On each side of a warehouse robot a swinging arm shares the load between a drive wheel and a castor, 3,000 a year. From its 20 mm pivot pin, which runs in bushes of 23 mm outside diameter with 1.5 mm flanges, between blocks 73.4 mm apart, the wheel gearbox (110 mm pilot, eight M8 on 128 mm) sits 190 mm behind and 38 mm above, and the castor's 76 mm square plate (four M8 on a 56 mm square) 195 mm ahead and 68 mm above. It swings 3 degrees each way, must clear chassis ribs that rise 6 mm above the pivot axis 48 to 54 mm to either side, and lands on buffers whose tops lie 17 mm below the axis at ±80 mm; the pivot carries up to 6.5 kN, of which 3.1 kN goes to a wheel running 70 mm outboard.

A ring, a cross boss and a flat pad square to both would make an awkward weldment. Sand-cast ductile iron gives all three in one piece, parted on the arm's mid-plane with 2 degrees of draft.

The outboard wheel twists its arm with 3.1 kN x 70 mm = 217 N m, so that side is solid and 20 mm thick. Where it arches over the rib it is 64 mm deep: bending gives 434,000 / 13,650 = 32 MPa and twist about 31 MPa. The castor's load stays close to the arm's plane, so that arm is an I-section with a 10 mm web.

The arch clears the ribs by 7 mm. Beside it, low feet stand 2 mm over the buffers, which are squeezed by about 2 mm at full swing. The boss is 70 mm long, to hold the twist between widely spaced bushes. Ring and pivot are bored in one holding, so the wheel runs parallel to the pin.

The model, in build123d:

```python
"""Rocker. The origin is the middle of the pivot; x points forward, y up and z along the pin."""

from math import cos, radians, sin
from build123d import *

WHEEL_R = 100
BASE_Z = 30
SEAT_T = 8
SEAT_Z = BASE_Z + SEAT_T
RIB_LOW = 38
CASTOR_PLATE = 76
CASTOR_HOLES = 56
FRONT_CASTOR_H = 130
FRONT_CASTOR_X = 385
ROCKER_X = 190
BLOCK_H = 24
PIVOT_Z = SEAT_Z + BLOCK_H
RING_D, RING_HALF, BOSS_D, BOSS_HALF, CASTOR_PAD_T = 146, 12, 42, 35, 11
BUFFER_H = 15
BUFFER_GAP = 2
REDUCER_PILOT = 110
REDUCER_CIRCLE = 128
PIVOT_D = 20
BUSH_WALL = 1.5
BUSH_CHAMFER = 1.7
CLEAR = {3: 3.4, 4: 4.5, 5: 5.5, 6: 6.6, 8: 9, 10: 11}
UP, DOWN = (Align.CENTER, Align.CENTER, Align.MIN), (Align.CENTER, Align.CENTER, Align.MAX)


def polar(r, angle, x=0, y=0):
    return (x + r * cos(radians(angle)), y + r * sin(radians(angle)))


def bolt_circle(d, count, start=0, x=0):
    return [polar(d / 2, start + 360 * k / count, x) for k in range(count)]


def grid(dx, dy, x=0, y=0):
    """The corners of a rectangle about (x, y); two points if one side is 0."""
    return [(x + u, y + v) for u in sorted({-dx / 2, dx / 2}) for v in sorted({-dy / 2, dy / 2})]


def rounded(points):
    """A face through corners (x, y) or (x, y, radius)."""
    area = sum(a[0] * b[1] - b[0] * a[1] for a, b in zip(points, points[1:] + points[:1]))
    with BuildSketch() as shape:
        Polygon(*[p[:2] for p in (points if area > 0 else points[::-1])], align=None)
        for x, y, *radius in points:
            if radius:
                fillet(shape.vertices().sort_by_distance((x, y, 0))[0], radius[0])
    return shape.sketch


def round_edges(part, diameter, z=None):
    """The circular edges of that diameter, at height z if given."""
    return [e for e in part.edges().filter_by(GeomType.CIRCLE) if abs(2 * e.radius - diameter) < 0.005 and (z is None or abs(e.arc_center.Z - z) < 0.005)]


def level_edges(part, z):
    return [e for e in part.edges() if all(abs((e @ u).Z - z) < 0.001 for u in (0, 0.4, 1))]


AXLE = (-ROCKER_X, WHEEL_R - PIVOT_Z)  # on the rocker, from its pivot
CASTOR_SEAT = (FRONT_CASTOR_X - ROCKER_X, FRONT_CASTOR_H - PIVOT_Z)
REDUCER_SCREWS = bolt_circle(REDUCER_CIRCLE, 8, 22.5)
ARM_HALF, ARM_WEB, CAST_DRAFT, SPOT_FACE = 10, 10, 2, 16


def drafted(outline, half):
    """A prism to both sides of the parting plane z = 0, with casting draft."""
    with BuildPart() as prism:
        extrude(outline, half)
        draft(prism.faces() - prism.faces().filter_by(Plane.XY), Plane.XY, CAST_DRAFT)
        mirror(about=Plane.XY)
    return prism.part


def disc(d, at=(0, 0)):
    with BuildSketch() as shape:
        with Locations(at):
            Circle(d / 2)
    return shape.sketch


def rocker_casting(stock):
    """Ring for the reducer, pivot boss and castor pad on an arm that arches over the chassis ribs: solid towards the overhung wheel, which twists it, and of I-section towards the castor.
    Stock lies on the faces that are machined."""
    x, y = CASTOR_SEAT
    half, low, arched = CASTOR_PLATE / 2, BASE_Z + BUFFER_H + BUFFER_GAP - PIVOT_Z, BASE_Z + RIB_LOW + 7 - PIVOT_Z
    with BuildPart() as pocket:
        with BuildSketch(Plane.XY.offset(ARM_WEB / 2)):
            add(rounded([(30, 27, 6), (102, 27, 6), (134, 80, 6), (30, 62, 6)]))
        extrude(amount=ARM_HALF, taper=-20)
        fillet(level_edges(pocket, ARM_WEB / 2), 3)
    with BuildPart() as casting:
        arch = [(14, low + 3), (38, arched, 10), (61, arched, 10), (64, low, 3)]
        add(drafted(rounded([(AXLE[0] + 40, low), *[(-u, *rest) for u, *rest in arch[::-1]], *arch, (92, low, 3),
                             (x - 48, y + 2, 4), (x + 20, y + 2), (x + 20, y + 10), (x - 38, y + 32, 40), (0, 70, 200), (AXLE[0] + 40, 93)]), ARM_HALF))
        add([pocket.part, pocket.part.mirror(Plane.XY)], mode=Mode.SUBTRACT)
        add(drafted(disc(RING_D, AXLE), RING_HALF + stock))
        add(drafted(disc(BOSS_D), BOSS_HALF + stock))
        add(drafted(rounded([(x - half, y - 1.5 - stock), (x + half, y - 1.5 - stock), (x + half, y + CASTOR_PAD_T + 2.5, 3), (x - half, y + CASTOR_PAD_T + 2.5, 3)]), half))
        for side in (Plane.XY, -Plane.XY):
            with Locations(Pos(*AXLE) * side.location):
                Cone(REDUCER_PILOT / 2 - 3, REDUCER_PILOT / 2 - 2, 20, align=UP, mode=Mode.SUBTRACT)
    return casting.part


pad = Plane((*CASTOR_SEAT, 0), x_dir=(1, 0, 0), z_dir=(0, 1, 0))
with BuildPart() as rocker:
    add(rocker_casting(0))
    with Locations(pad):
        Box(CASTOR_PLATE + 10, CASTOR_PLATE + 10, 5, align=DOWN, mode=Mode.SUBTRACT)
    with Locations(*[pad.location * Pos(u, v, CASTOR_PAD_T) for u, v in grid(CASTOR_HOLES, CASTOR_HOLES)]):
        Hole(CLEAR[8] / 2, 15)
        Cylinder(SPOT_FACE / 2, 5, align=UP, mode=Mode.SUBTRACT)
    Hole(PIVOT_D / 2 + BUSH_WALL)
    with Locations(AXLE):
        Hole(REDUCER_PILOT / 2)
        with Locations(*REDUCER_SCREWS):
            Hole(4)
    for d, size in ((REDUCER_PILOT, 0.5), (PIVOT_D + 2 * BUSH_WALL, BUSH_CHAMFER)):
        chamfer([e for e in round_edges(rocker, d) if abs(e.arc_center.Z) > 1], size)

result = rocker.part
```
